Where the 6.5 mm power lead leaves a servo motor's cable cap, something must keep washing jets out at a case heat of 100 °C; the lead is anchored elsewhere and puts no pull on it. Heights count from the cap's seat: the lead's axis is at 6.5 mm, and it passes a 3 mm wall through an arched slot, 7.8 mm wide at the axis, widening 3° a side down to the open foot, where a gasket's top lies at 0.8 mm and stops 1 mm short of the wall's outer face. Behind the wall there is room 1.6 mm deep, 12.4 mm wide and up to 10.5 mm high, and 50,000 motors a year need one each.

The slot is open at its foot, so the seal can ride on the lead and be trapped when the cap goes down. I mould it in FKM, which stands 100 °C for long.

The neck follows the slot's arch but is 8.2 mm wide, 0.2 mm too large on each side. The cap therefore presses it onto the lead, and the bore can be a plain 6.5 mm. Most of the neck stands on the gasket at 0.8 mm; its last 0.9 mm reaches down to the seat, in front of the gasket's edge.

A lip 1 mm thick and 11.2 mm wide behind the wall, and a nose 9.4 mm across and 2.2 mm long outside, keep it from sliding through. The mould parts down the middle, and a pin forms the bore.

The model, in CadQuery:

```python
"""Power grommet. Drawn unsqueezed: the cap's slot presses it onto the lead. It only seals; a ring crimped on the lead inside the cap holds the lead."""

import math
import cadquery as cq

GASKET_ROOM = 0.8
SQUEEZE = 0.2
CAP_FRONT = 12.5
CAP_ROOM = ((-10.2, 9.5, 12.8), (-4.8, 3.5, 20.8))  # from, to and width of the cavity's two arms
POWER_D, POWER_AXIS, NOSE_D, NOSE_L, NECK_D, GROMMET_LIP = 6.5, 6.5, 9.4, 2.2, 8, (1, 11.2, 10.3)


def lean(depth, angle):
    return depth * math.tan(math.radians(angle))


def arch(x, d, bottom):
    """An arch round the power lead, square to it."""
    foot = d / 2 + lean(POWER_AXIS - bottom, 3)
    return (
        cq.Workplane("YZ", origin=(x, 0, 0))
        .moveTo(-d / 2, POWER_AXIS)
        .lineTo(-foot, bottom)
        .lineTo(foot, bottom)
        .lineTo(d / 2, POWER_AXIS)
        .threePointArc((0, POWER_AXIS + d / 2), (-d / 2, POWER_AXIS))
        .close()
    )


inside, (lip, lip_w, lip_h) = CAP_ROOM[0][1] - 0.2, GROMMET_LIP
grommet = (
    arch(CAP_FRONT, NOSE_D, 0).extrude(NOSE_L)
    .union(arch(CAP_FRONT - 0.9, NECK_D + SQUEEZE, 0).extrude(0.9))
    .union(arch(inside, NECK_D + SQUEEZE, GASKET_ROOM).extrude(CAP_FRONT - inside))
    .union(  # lip behind the cap's wall
        cq.Workplane("XY", origin=(inside - lip, 0, GASKET_ROOM))
        .box(lip, lip_w, lip_h + SQUEEZE - GASKET_ROOM, centered=(False, True, False))
    )
    .cut(
        cq.Workplane("YZ")
        .center(0, POWER_AXIS)
        .circle(POWER_D / 2)
        .extrude(CAP_FRONT + NOSE_L)
    )
)

result = grommet
```
